- Finger grip for the nut that closes a laboratory clamp, worked by one hand while the other holds the glass.
- It is fixed for good to a brass nut with a knurled tail, 7 mm across, lying 5 to 10 mm outward of the nut's ball centre (the datum). Inward of 5 mm the brass must stay bare: it is 7 mm across down to 2.8 mm, then swells into the ball, 9 mm across.
- The clamp's 5 mm bolt runs right through and can stand 29.5 mm outward of the datum.
- The jaw's back lies 1 mm outward of the datum. From 7 mm towards the glass it falls away at 20 degrees. The nut leans up to 29 degrees that way and must still turn.
- Up to 30 turns at a time, mostly light; 1 N·m at worst.
- Wiped with water and ethanol, 20,000 a year.

Many light turns and a firm last one suit two wings: they spin with a fingertip and give a lever for the final squeeze. They span 35 mm, are 5 mm thick and are rounded all over, so they do not bite the fingers.

I mould the ABS straight over the brass tail, so the knurl carries the torque and there is no assembly step. The hub begins 5 mm from the ball's centre, where the bare brass ends, and is 11 mm across at its widest. That leaves nearly 2 mm of plastic round the tail. It tapers both ways from the level of the wings, where the mould parts. The 9 mm ball cannot pass a hole that seals on the 7 mm brass, so under the hub the mould also needs two slides that close round the bare neck, between 2.8 and 5 mm.

The wings sit 15 mm out and dip to 6 mm, which clears the jaw as it falls away under the leaning nut. Beyond the brass a 5.4 mm bore, widening slightly for draft, lets the bolt run through. The hub ends at 22 mm, so the bolt's end shows when the clamp is nearly shut.

The model, in build123d:

```python
"""Wing nut. The origin is the centre of the brass nut's ball; z points outward along the bolt."""

from build123d import *

COLLAR_D = 7
COLLAR_END = 5
INSERT_END = 10
WING_HUB_D, WING_END_D, WING_END, WING_BORE = 11, 9.5, 22, 5.4
WING_SPAN, WING_L, WING_Z, WING_T, WING_RISE, WING_DROP = 35, 19, 15, 5, 6, 9
BOTTOM = (Align.CENTER, Align.CENTER, Align.MIN)

with BuildPart() as nut:
    with BuildSketch(Plane.XZ) as hub:
        Polygon((0, COLLAR_END), (WING_HUB_D / 2 - 0.3, COLLAR_END), (WING_HUB_D / 2, WING_Z), (WING_END_D / 2, WING_END), (0, WING_END), align=None)
        fillet(hub.vertices().group_by(Axis.Y)[-1].sort_by(Axis.X)[-1], 1)
    revolve(axis=Axis.Z)
    with Locations((0, 0, WING_Z)), GridLocations(WING_SPAN - WING_L, 0, 2, 1):
        for reach, turn in ((WING_RISE, 0), (WING_DROP, 180)):
            dome = Solid.make_sphere(1, angle1=0)
            add(scale(dome, (WING_L / 2, WING_T / 2, reach), about=(0, 0, 0), mode=Mode.PRIVATE), rotation=(turn, 0, 0))
    Cylinder(COLLAR_D / 2, INSERT_END, align=BOTTOM, mode=Mode.SUBTRACT)
    with Locations((0, 0, INSERT_END)):
        Cone(WING_BORE / 2, WING_BORE / 2 + 0.2, WING_END - INSERT_END, align=BOTTOM, mode=Mode.SUBTRACT)

result = nut.part
```
